- Closes the wiring opening on top or underneath each joint of a lamp's arms. It comes out with hand tools for rewiring.
- Datum: the joint's end face, which is visible. This part must finish flush with it.
- The opening: a recess 14.7 mm across and 0.8 mm deep, then an M13 x 0.5 thread down to 4.3 mm.
- The way to the arm, with two insulated 2.3 mm leads, begins 5.2 mm below the datum and must stay clear.
- No load beyond tightening.
- Dark aged-metal look, like the steel joint round it; dry rooms.
- Three per lamp, so 9,000 a year.

With no load to carry, the cap only has to turn quickly, take a fine thread and accept the dark finish. Free-cutting brass bar does all three.

The head is 14.5 mm across and 0.8 mm thick. It fills the recess to its full depth, so the face is flush, with a 0.1 mm gap round it. The whole cap is 3.5 mm deep, which keeps it 1.7 mm away from the arm's wire way.

Below the head a neck of 12.2 mm diameter, 1.1 mm long, gives the threading tool room to run out, so the head can seat fully. That leaves 1.6 mm of M13 x 0.5, about three turns, enough for a cover. The thread's end is chamfered to start easily.

A slot 1.2 mm wide and 0.6 mm deep runs right across the face for a screwdriver. The centre is solid below it; at the rim 0.2 mm of metal remains, which carries nothing.

The part in CadQuery (millimetres):

```python
"""Cap."""

import cadquery as cq

EDGE = 0.3  # broken edges of turned pieces
THROUGH = 30  # length of a cut that runs out of a small piece
CAP_D = 14.5
CAP_T = 0.8
CAP_L = 3.5
CAP_SLOT = 1.2
CAP_THREAD = 13
CAP_NECK = 12.2
CAP_NECK_W = 1.1
SLOT_H = 0.6

result = (
    cq.Workplane("XY")
    .circle(CAP_D / 2)
    .extrude(-CAP_T)
    .faces("<Z")
    .workplane(origin=(0, 0, 0))
    .circle(CAP_NECK / 2)
    .extrude(CAP_NECK_W)
    .faces("<Z")
    .workplane(origin=(0, 0, 0))
    .circle(CAP_THREAD / 2)
    .extrude(CAP_L - CAP_T - CAP_NECK_W)
    .faces("<Z")
    .edges()
    .chamfer(EDGE)
    .cut(cq.Workplane("XY").box(THROUGH, CAP_SLOT, 2 * SLOT_H))
)
```
